This piece closes the top of an upright slide and steadies its ball screw. Datum: screw axis at the top end of the slide's channel, x forward, z up.

- Channel: 62 mm wide outside, 48 mm inside, from x −37 to 4.5. M3 threads at (−32, ±26); 3 mm dowels at (−33.5, ±17), standing 4 mm proud. A slot 3.2 mm wide runs up each flank at x −15.5.
- Ball bearing, 15 mm outside, from z −5 to 0. It must float lengthwise. The screw's end reaches z 3.
- Front strip: 47 mm wide, inner face at x 16, outer face at 18.5, ends at z 3.6. Two M3 screws at z −2.5, y ±10. Its side legs reach back to x 12, and its foot is screwed to the slide's lower bearing block.
- A 24 mm rubber ring needs a flat landing at z −6. In a crash it pushes up with about 900 N on average.
- Visible from all sides; indoors.
- 200 a year.

The bearing must sit in line with the dowels, so its bore and the dowels' holes are milled in one set-up, from below. The material is 6061, anodised because it shows. One dowel has a round hole, the other a slot.

The cap has three levels. A boss reaches 6 mm down into the channel and gives the rubber ring its landing. A 4 mm plate lies on the channel. A 4 mm lip on top follows the outline of channel and strip and covers the strip's end with 0.4 mm to spare.

The bearing's bore is 15 mm wide and 10 mm deep. It has no shoulder against the bearing, so the screw can grow, and its floor stays 1 mm above the screw's end.

The crash force acts 32 mm ahead of the two sunk M3 screws. The strip's two screws enter the front of the boss and hold that side down. Each flank has a shallow notch, in line with the channel's slot.

The part in build123d (millimetres):

```python
"""Top cap."""

from collections import namedtuple
from build123d import *

PITCH = {3: 0.5, 4: 0.7, 5: 0.8, 20: 1.5, 24: 1, 25: 1.5, 32: 1.5}
CLEARANCE = {3: 3.4, 4: 4.5, 5: 5.5, 8: 9}
COUNTERBORE = {3: (6, 3.5), 4: (8, 4.5), 5: (10, 5.5)}  # diameter, depth
COUNTERSINK = 6.72  # ISO 10642 M3
DOWEL_DEPTH, DOWEL_SLOT = 5, 1  # in the cap: one dowel locates it, and the other, in a slot, clocks it
LEAD_IN = 0.5
Holes = namedtuple("Holes", "kind size at depth sink", defaults=[None])
FACING = {"+Z": (0, 0, 0), "-Z": (180, 0, 0), "+X": (0, 90, 0), "-X": (0, -90, 0), "+Y": (-90, 0, 0), "-Y": (90, 0, 0)}


def pairs(*points):
    """Each point, and its mirror image in the middle plane."""
    return [(x, side * y) for x, y in points for side in (-1, 1)]


def on(face, level, points):
    """Places on a face that looks along an axis. Points are (x, y) on Z faces, (z, y) on X faces, (x, z) on Y faces."""
    spot = {"Z": lambda a, b: (a, b, level), "X": lambda a, b: (level, b, a), "Y": lambda a, b: (a, level, b)}[face[1]]
    return [Location(spot(*point), FACING[face]) for point in points]


SCREW_X = 204
BODY_L = 258
BODY_W = 62
BODY_BACK = -37
BODY_FRONT = 4.5
BODY_CORNER = 3
BODY_BEVEL = (6.5, 2)
SLOT_X = -15.5
BODY_WALL = 7
CAP_SCREWS = pairs((-32, 26))
BODY_DOWELS, BODY_DOWEL_D = pairs((BODY_BACK + BODY_WALL / 2, 17)), 3  # they stand in the channel's end, and set the bearing in line
STRIP_FRONT, STRIP_BACK, STRIP_W, STRIP_FLAT, STRIP_BEVEL = 18.5, 12, 47, 36, 3
STRIP_T = 2.5
STRIP_GAP = 0.4
LUG_FRONT, LUG_W, LUG_BACK = STRIP_FRONT - STRIP_T, 34, -13
CAP_T, CAP_LIP, CAP_NOTCH, CAP_CHAMFER = 8, 4, 1, 0.5
CAP_BOSS, CAP_BORE_DEPTH, LUG_CORNER = 6, 10, 3.2
STRIP_L = BODY_L + CAP_T - CAP_LIP
STRIP_TOP_SCREWS = pairs((STRIP_L - 6.5, 10))
TOP_BEARING = (6, 15, 5)


def forward(points, by=SCREW_X):
    return [(x + by, y) for x, y in points]


CAP_HOLES = {
    "body screws": Holes("counterbore", 3, on("+Z", CAP_T, CAP_SCREWS), CAP_T),
    "dowel": Holes("ream", BODY_DOWEL_D, on("-Z", 0, BODY_DOWELS[:1]), DOWEL_DEPTH),
    "strip": Holes("tap", 3, on("+X", LUG_FRONT, forward(STRIP_TOP_SCREWS, -BODY_L)), 6.5),
}
UP = (Align.CENTER, Align.CENTER, Align.MIN)
DOWN = (Align.CENTER, Align.CENTER, Align.MAX)


def disc(d, z0, z1, x=0, y=0, mode=Mode.ADD):
    with Locations((x, y, z0)):
        Cylinder(d / 2, z1 - z0, align=UP, mode=mode)


def bore(d, z0, z1, x=0, y=0):
    disc(d, z0, z1, x, y, Mode.SUBTRACT)


def seat(mouth, d, depth, lead=LEAD_IN):
    """A bore with a lead-in."""
    with Locations(mouth):
        Cylinder(d / 2, depth, align=DOWN, mode=Mode.SUBTRACT)
        Cone(d / 2, d / 2 + lead, lead, align=DOWN, mode=Mode.SUBTRACT)


def dowel_slot(mouth, d, rotation=90):
    with BuildSketch(mouth) as sketch:
        SlotCenterToCenter(DOWEL_SLOT, d, rotation=rotation)
    extrude(sketch.sketch, -DOWEL_DEPTH, mode=Mode.SUBTRACT)


def sink_depth(holes):
    return holes.sink or COUNTERBORE[holes.size][1]


def pilot_drill(holes):
    """Diameter and full depth of the first drill."""
    if holes.kind.startswith("tap"):
        return round(holes.size - PITCH[holes.size], 2), holes.depth + 2 * PITCH[holes.size] * (holes.kind == "tap")
    if holes.kind.startswith("ream"):
        return holes.size - 0.2, holes.depth + (holes.kind == "ream")
    return holes.size if holes.kind == "through" else CLEARANCE[holes.size], holes.depth


def drill(table):
    for holes in table.values():
        d, depth = pilot_drill(holes)
        with Locations(*holes.at):
            Cylinder(d / 2, depth, align=DOWN, mode=Mode.SUBTRACT)
            if holes.kind.startswith(("tap", "ream")):
                Cylinder(holes.size / 2, holes.depth, align=DOWN, mode=Mode.SUBTRACT)
            if holes.kind.startswith("ream"):
                Cone(holes.size / 2, holes.size / 2 + 0.3, 0.3, align=DOWN, mode=Mode.SUBTRACT)
            if holes.kind == "counterbore":
                Cylinder(COUNTERBORE[holes.size][0] / 2, sink_depth(holes), align=DOWN, mode=Mode.SUBTRACT)
            if holes.kind == "countersink":
                Cone(d / 2, COUNTERSINK / 2, (COUNTERSINK - d) / 2, align=DOWN, mode=Mode.SUBTRACT)


def outline(half, radii=()):
    """A polygon that is symmetric about X, from its +y corners; radii: {index of the corner: radius}."""
    with BuildSketch() as sketch:
        Polygon(*half, *((x, -y) for x, y in reversed(half)), align=None)
        for index, radius in dict(radii).items():
            x, y = half[index]
            fillet([v for v in sketch.vertices() if abs(v.X - x) + abs(abs(v.Y) - y) < 1e-6], radius)
    return sketch.sketch


def prism(sketch, z0, z1, taper=0, mode=Mode.ADD):
    extrude(sketch.moved(Location((0, 0, z0))), z1 - z0, dir=(0, 0, 1), taper=taper, mode=mode)


STRIP_OUTSIDE = [(STRIP_FRONT, STRIP_FLAT / 2), (STRIP_FRONT - STRIP_BEVEL, STRIP_W / 2), (STRIP_BACK, STRIP_W / 2)]


def cap_outlines():
    """The top cap's three levels: the lip over the strip, the plate on the body, and the boss inside it."""
    y, lug = BODY_W / 2, LUG_W / 2
    flank = [(BODY_FRONT, y - BODY_BEVEL[1]), (BODY_FRONT - BODY_BEVEL[0], y), (BODY_BACK, y)]
    step = STRIP_BACK - STRIP_GAP
    return (outline([*STRIP_OUTSIDE[:2], (step, STRIP_W / 2 + 0.5), *flank], {5: BODY_CORNER}),
            outline([(LUG_FRONT, lug), (step, lug), (step, STRIP_W / 2 + 0.5), *flank], {1: LUG_CORNER, 5: BODY_CORNER}),
            outline([(LUG_FRONT, lug), (LUG_BACK, lug)], {1: LUG_CORNER}))


CAP_NOTCHES, CAP_NOTCH_D = pairs((SLOT_X, BODY_W / 2 + 2 - CAP_NOTCH)), 4

lip, plate, boss = cap_outlines()
with BuildPart() as cap:
    prism(lip, CAP_T - CAP_LIP, CAP_T)
    chamfer(cap.edges().group_by(Axis.Z)[-1], CAP_CHAMFER)
    prism(plate, 0, CAP_T - CAP_LIP)
    prism(boss, -CAP_BOSS, 0)
    for point in CAP_NOTCHES:
        bore(CAP_NOTCH_D, 0, CAP_T, *point)
    seat(*on("-Z", -CAP_BOSS, [(0, 0)]), TOP_BEARING[1], CAP_BORE_DEPTH)
    dowel_slot(*on("-Z", 0, BODY_DOWELS[1:]), BODY_DOWEL_D)
    drill(CAP_HOLES)

result = cap.part
```
